- Bearing for the swinging jaw of an underwater grabber, between the jaw and its fixed pin. Each jaw takes two, one from each face; with two jaws that makes 6,000 a year.
- Datum: the jaw's face, on the pivot axis.
- Jaw: anodised aluminium, 9 mm thick, with a 5.5 mm through hole chamfered 0.3 mm.
- Pin: stainless steel, 3.96 mm.
- The jaw swings in a fork 10.6 mm wide and must not rub on its cheeks.
- Load on each bush: 120 N in normal grip, 500 N when an object wedges the jaws.
- Slow swings of 45 degrees, in sea water and without upkeep.

Sea water is the only lubricant, so the bush is acetal, which does not corrode and runs on wet steel. It is turned in one set-up.

The shank is 5.58 mm for a 0.08 mm press in the jaw. Pressing closes the bore by about 0.09 mm, so it is turned to 4.10 mm and ends near 4.01, a running fit on the pin.

At 4 mm long, two bushes leave 1 mm between them in the jaw. The pressure is 120/(4 x 3.96) = 7.6 MPa in normal grip and 32 MPa when wedged, short of acetal's yield of about 65.

An 8 mm flange, 0.7 mm thick, doubles as the washer. Jaw and two flanges make 10.4 mm, which leaves 0.2 mm of side play in the fork. A 0.3 mm chamfer starts the shank in its hole.

The model, in CadQuery:

```python
"""Pivot bush. Its flange is the washer between the jaw and the fork's cheek"""

import cadquery as cq

LEAD_IN = 0.3
BUSH_PRESS = 0.08
BUSH_CLOSE = 0.1  # a bush is bored this much over, as its bore closes by 0.09 when it is pressed in
PIVOT_BUSH_D, PIVOT_BUSH_L, PIVOT_FLANGE_D, PIVOT_FLANGE_T = 5.5, 4, 8, 0.7
PIN_HOLE = 4

r, bore = (PIVOT_BUSH_D + BUSH_PRESS) / 2, (PIN_HOLE + BUSH_CLOSE) / 2

result = (
    cq.Workplane("XZ")
    .polyline([
        (bore, PIVOT_FLANGE_T),
        (PIVOT_FLANGE_D / 2, PIVOT_FLANGE_T),
        (PIVOT_FLANGE_D / 2, 0),
        (r, 0),
        (r, -PIVOT_BUSH_L + LEAD_IN),
        (r - LEAD_IN, -PIVOT_BUSH_L),
        (bore, -PIVOT_BUSH_L),
    ])
    .close()
    .revolve(360, (0, 0, 0), (0, 1, 0))
)
```
